Design the upper shell of a QSFP+ port: it guides, stops, latches and shields the module. A separate floor, 0.25 mm thick, lies on the board under its walls and closes it below. Depths run from the mouth, heights from the board's face.

The module needs an opening 18.65 × 8.8 mm. It stops at 47.5 mm depth against something 10 mm wide under the roof, and its latch shoulders lie 29.9 mm ahead of that stop. The socket is 18.2 mm wide and 5.35 mm high, from 44.6 to 57.4 mm.

A sink with a foot 12 × 34 mm reaches through the roof, centred at 26 mm. At the same depth a strap across this port and its twin hooks into their outer sides at height 4.5, with catches 1.6 mm wide. The same shell must fit either place.

The panel's front face is 1 mm behind the mouth, the panel is 2.1 mm thick, and its window's top edge is at height 9.6. A second port stands alongside at 19.2 mm pitch. The board is 2.4 mm thick. Make 20,000 a year.

The shell has to be thin, springy and conductive, so it is stamped from 0.25 mm nickel silver and folded into roof, sides and rear flap. It is 19.15 mm wide, which leaves 0.05 mm to the next cage, 9.3 mm high and 58.15 mm long.

A 10 mm tab bent down from the roof at 47.5 mm stops the module. In each side a flap 4 × 11.5 mm leans inwards by 3.5°. Its free end faces the rear at 17.6 mm and catches the module's shoulder.

The roof opening is 12.4 × 34.4 mm, 0.2 mm clear round the sink's foot. Each side has a slot for the strap's catch, so the shell fits either place. Three fingers near the mouth rise towards the rear, so the window's edge presses them down as the cage slides in from behind and earths the shell.

Four press-fit pins a side hold it to the board. Left and right pins are staggered by 4 mm, because neighbouring walls are too close for holes side by side.

The part in CadQuery (millimetres):

```python
"""QSFP cage."""

import cadquery as cq

PEG_L = 2.2
CAGE_T = 0.25
CAGE_R = 0.25
QSFP_IN = (18.65, 8.8)
QSFP_STOP = 47.5
QSFP_W, QSFP_TOP, QSFP_L = QSFP_IN[0] + 2 * CAGE_T, QSFP_IN[1] + 2 * CAGE_T, QSFP_STOP + 10.4 + CAGE_T
QSFP_TAILS = {1: (9, 25, 41, 53), -1: (13, 29, 37, 49)}
EARTH_TAB, EARTH_RISE, EARTH_Y = (2.5, 3.5), 20, 3.3  # cage fingers; the window's edge sets them once, and they stay pressed on it
FLAP, FLAP_RISE = (4, 11.5), 3.5  # latch flaps
FLAP_Y = QSFP_STOP - 29.9 - FLAP[1] / 2
RIDER_Y = 26
RIDER_L = 34
RIDER_FOOT = (12, 0.85)
CATCH_Z = 4.5
CATCH = (1.6, 2)


def folded(start, end, top, bottom, width):
    """A strip that runs along y from start to end under top, and is bent down there to bottom."""
    s = 1 if end > start else -1
    r = CAGE_R + CAGE_T
    return (
        cq.Workplane("YZ")
        .moveTo(start, top)
        .lineTo(end - s * r, top)
        .tangentArcPoint((s * r, -r))
        .lineTo(end, bottom)
        .lineTo(end - s * CAGE_T, bottom)
        .lineTo(end - s * CAGE_T, top - r)
        .tangentArcPoint((-s * CAGE_R, CAGE_R))
        .lineTo(start, top - CAGE_T)
        .close()
        .extrude(width / 2, both=True)
    )


def tail(x, y):
    """Press-fit pin under a cage wall."""
    return (
        cq.Workplane("YZ", origin=(x, y, 0))
        .polyline([(-0.5, CAGE_T), (-0.5, -1.6), (-0.25, -PEG_L), (0.25, -PEG_L), (0.5, -1.6), (0.5, CAGE_T)])
        .close()
        .extrude(CAGE_T / 2, both=True)
    )


def cage_shell(width, top, length):
    """Roof, sides and rear flap."""
    base = cq.Workplane("XY", origin=(0, 0, CAGE_T))
    outside = (
        base.box(width, length - 1, top - CAGE_T, centered=(True, False, False))
        .edges("|Y and >Z")
        .fillet(CAGE_R + CAGE_T)
    )
    inside = (
        base.box(width - 2 * CAGE_T, length - 1, top - 2 * CAGE_T, centered=(True, False, False))
        .edges("|Y and >Z")
        .fillet(CAGE_R)
    )
    return outside.cut(inside).union(folded(length - 1, length, top, CAGE_T, width - 1.6))


def lance(sheet, places, size, rise, t):
    """Cuts tabs on three sides and turns them up; a place lies in the sheet's middle plane, z the way its tab rises."""
    w, l = size
    for place in places:
        slit = cq.Workplane(place).center(0, 0.03).box(w + 0.1, l + 0.06, 2 * t)
        tab = (
            cq.Workplane(place)
            .transformed(offset=(0, -l / 2, 0), rotate=(rise, 0, 0))
            .center(0, l / 2 - 0.05)
            .box(w, l + 0.1, t)
        )
        sheet = sheet.cut(slit).union(tab)
    return sheet


def earth_places(width, top):
    count = round(width / 7)
    return [
        cq.Plane((width * ((k + 0.5) / count - 0.5), EARTH_Y, top - CAGE_T / 2), (1, 0, 0), (0, 0, 1))
        for k in range(count)
    ]


def flap_places():
    return [
        cq.Plane((side * (QSFP_W - CAGE_T) / 2, FLAP_Y, QSFP_TOP / 2), (0, 0, side), (-side, 0, 0))
        for side in (1, -1)
    ]


roof = QSFP_TOP - CAGE_T / 2
cover = cage_shell(QSFP_W, QSFP_TOP, QSFP_L)
for side, ys in QSFP_TAILS.items():
    for y in ys:
        cover = cover.union(tail(side * (QSFP_W - CAGE_T) / 2, y))
cover = (
    cover
    .cut(cq.Workplane("XY", origin=(0, RIDER_Y, roof)).box(RIDER_FOOT[0] + 0.4, RIDER_L + 0.4, 1))
    .cut(cq.Workplane("XY", origin=(0, QSFP_STOP - 0.5, roof)).box(11, 3, 1))
    .union(folded(QSFP_STOP + 1, QSFP_STOP, QSFP_TOP, QSFP_TOP - CAGE_T - 1.4, 10))  # the module's stop
    .cut(cq.Workplane("XY", origin=(0, RIDER_Y, CATCH_Z)).box(2 * QSFP_W, CATCH[0] + 0.6, CATCH[1]))
)
latching = lance(cover, flap_places(), FLAP, FLAP_RISE, CAGE_T)

result = lance(latching, earth_places(QSFP_W, QSFP_TOP), EARTH_TAB, EARTH_RISE, CAGE_T)
```
